Inside a slotted rail, this slider turns the push of a lead screw into the motion of a leg frame. Taking the screw's axis as datum, it carries a flanged nut with an 18 mm body, a 5 mm flange and two M4 screws at ±13.5 mm. It also carries four plastic shoes seated at ±24.5 mm, each with two 4 mm pegs 10 mm apart, and an upright 6 mm blade whose foot starts 11 mm above the axis. The blade's pin, 49.8 mm above the axis, brings up to 840 N lengthwise. The stroke is 561.5 mm between buffers 643.8 mm apart. The rail leaves 50 mm between its shelves, and its roof is 21.5 mm above the axis. Just before each buffer, the end of the carriage must press the 3 mm wide roller of a limit switch, 17.7 mm above the axis and 6 to 7.5 mm to one side of it. We need 1,500 a year, running dry indoors.

The buffers and the stroke fix the length at 643.8 - 561.5 = 82.3 mm. Tipping is the main load, so the shoes go as far apart as that length allows, 57.3 mm between centres. The couple is 840 × 49.8 / 57.3 = 730 N, shared by two shoes at each end.

One extruded aluminium section supplies a 26 mm hub round the nut, two 8 mm wings out to the shoes and a 17 mm neck for the blade. The neck ends 20.5 mm above the axis, 1 mm under the rail's roof. Its 6.6 mm slot leaves 5.2 mm cheeks, and two 4 mm cross holes 52 mm apart take pins through the blade.

The nut's bore is left as extruded at 18.8 mm, because the flange and its screws locate the nut. Only the flange's seat is milled, 5 mm deep, so that the flange lies within the carriage's length. The cut stops 13 mm above the axis, so that the neck keeps its full length and meets the limit switch's roller. The peg holes are drilled 5 mm deep.

The model, in CadQuery:

```python
"""Carriage. The origin lies on the screw's axis, y is up, and z runs from the nut's end to the other end.

BASE, PIN, RAIL_Y, BLADE_FOOT and BLADE_PIN_Z are places in the machine, where y runs along the rail, z is up and the screw's axis lies at SCREW_Z.
"""

from math import cos, hypot, radians, sin
import cadquery as cq


def polar(point, length, angle):
    """The point that lies length from point, in the direction angle."""
    return (point[0] + length * cos(radians(angle)), point[1] + length * sin(radians(angle)))


HANDS = (1, -1)  # the +x side and the -x side
BASE = (918, 36.5)  # base pivots, y and z
LINK_ANGLE, LINK_BEND = 155, 45
BLOCK_REACH, BLOCK_RISE = 77, 53  # from the base pivot to the face where the link starts
LINK_STRAIGHT = 227
LINK_TIP = 55
CALF_ANGLE = 190.5
TAB_ALONG, TAB_DROP = 111, 24
LUG_ALONG = 226
STRUT_ANGLE, STRUT_L = 31, 283
LINK_FOOT = polar(polar(BASE, BLOCK_REACH, LINK_ANGLE), BLOCK_RISE, LINK_ANGLE - 90)
UPPER = polar(polar(LINK_FOOT, LINK_STRAIGHT, LINK_ANGLE), LINK_TIP, LINK_ANGLE - LINK_BEND)
KNEE = polar(polar(UPPER, -TAB_ALONG, CALF_ANGLE), TAB_DROP, CALF_ANGLE - 90)
LUG = polar(KNEE, LUG_ALONG, CALF_ANGLE)
PIN = polar(LUG, STRUT_L, CALF_ANGLE + STRUT_ANGLE)
TRAVEL = (-109.5, 452)  # carriage, from buffer to buffer: the limit switches trip first, with the knee past -5 and 120 degrees
RAIL_Y = (186, 840)
SCREW_Z = 30
BUFFER_H = 5
CARRIAGE_HALF, CARRIAGE_HUB, CARRIAGE_WING, CARRIAGE_NECK, CARRIAGE_TOP = 24.5, 26, 8, 8.5, 20.5
NUT_D = 18
NUT_FLANGE = 5
NUT_BOLT_X = 13.5
NUT_SEAT = 13
NUT_THREAD = 9
NUT_PLAY, BLADE_PLAY = 0.4, 0.3  # a side, in the carriage as extruded
CARRIAGE_FRONT = RAIL_Y[0] + BUFFER_H + 0.1 - TRAVEL[0]
CARRIAGE_L = round(RAIL_Y[1] - BUFFER_H - 0.1 - TRAVEL[1] - CARRIAGE_FRONT, 1)
SHOE_PEG = 4
SHOE_PEGS = 10
SHOE_SOCKET = 5
SHOE_IN = 10
BLADE_T = 6
BLADE_FOOT = (41, 50.4)
BLADE_PINS = (-6, 46)
BLADE_PIN_Z = 45.2
BLADE_PIN = 4
COARSE = {2: 0.4, 2.5: 0.45, 3: 0.5, 4: 0.7, 5: 0.8, 6: 1}  # ISO metric pitches


def turned(*profile):
    """A body of revolution about z, from (radius, z) corners."""
    return cq.Workplane("XZ").polyline(profile).close().revolve(360, (0, 0), (0, 1)).val()


def drilled(d, depth, mouth):
    """A hole down from z = 0, with a lead-in of that diameter and the drill's point."""
    return turned((0, 0), (mouth / 2, 0), (d / 2, (d - mouth) / 2), (d / 2, -depth), (0, -depth - 0.3 * d))


def tapped(d, depth):
    """A blind thread down from z = 0, with the tap drill's hole beyond it."""
    core, deep = (d - COARSE[d]) / 2, depth + 2 * COARSE[d]
    return turned((0, 0), (d / 2, 0), (d / 2, -depth), (core, -depth), (core, -deep), (0, -deep - 0.6 * core))


def facing(point, z_dir):
    """The place at point whose z axis looks along z_dir."""
    return cq.Plane(origin=point, normal=z_dir).location


SHOES = (NUT_FLANGE + SHOE_IN, CARRIAGE_L - SHOE_IN)
CARRIAGE_PINS = [CARRIAGE_L - (PIN[0] + y - CARRIAGE_FRONT) for y in BLADE_PINS]

wings = (
    cq.Workplane("XY")
    .box(2 * CARRIAGE_HALF, CARRIAGE_WING, CARRIAGE_L, centered=(True, True, False))
    .edges("|Z")
    .fillet(0.5)
)
neck = (
    cq.Workplane("XY")
    .box(2 * CARRIAGE_NECK, CARRIAGE_TOP, CARRIAGE_L, centered=(True, False, False))
    .edges("|Z")
    .fillet(0.5)
)
bore = cq.Workplane("XY").circle(NUT_D / 2 + NUT_PLAY).extrude(CARRIAGE_L)
blade_foot = BLADE_FOOT[0] - SCREW_Z
blade_slot = (
    cq.Workplane("XY")
    .box(BLADE_T + 2 * BLADE_PLAY, CARRIAGE_TOP + 1 - blade_foot, CARRIAGE_L, centered=(True, False, False))
    .translate((0, blade_foot, 0))
)
flange_room = (
    cq.Workplane("XY")
    .box(2 * CARRIAGE_HALF, CARRIAGE_HUB + NUT_SEAT, NUT_FLANGE, centered=(True, False, False))
    .translate((0, -CARRIAGE_HUB, 0))
)

carriage = (
    cq.Workplane("XY")
    .circle(CARRIAGE_HUB / 2)
    .extrude(CARRIAGE_L)
    .union(wings)
    .union(neck)
    .edges("|Z")
    .filter(lambda e: abs(hypot(e.Center().x, e.Center().y) - CARRIAGE_HUB / 2) < 0.01)
    .fillet(1.5)
    .cut(bore)
    .cut(blade_slot)
    .cut(flange_room)
)

for x in (NUT_BOLT_X, -NUT_BOLT_X):
    carriage = carriage.cut(tapped(4, NUT_THREAD).moved(facing((x, 0, NUT_FLANGE), (0, 0, -1))))

for hand in HANDS:
    for z in SHOES:
        for step in (-1, 1):
            place = facing((hand * CARRIAGE_HALF, 0, z + step * SHOE_PEGS / 2), (hand, 0, 0))
            carriage = carriage.cut(drilled(SHOE_PEG, SHOE_SOCKET, SHOE_PEG + 0.6).moved(place))

for z in CARRIAGE_PINS:
    place = facing((CARRIAGE_NECK, BLADE_PIN_Z - SCREW_Z, z), (1, 0, 0))
    carriage = carriage.cut(drilled(BLADE_PIN, 2 * CARRIAGE_NECK + 1, BLADE_PIN + 0.6).moved(place))

result = carriage
```
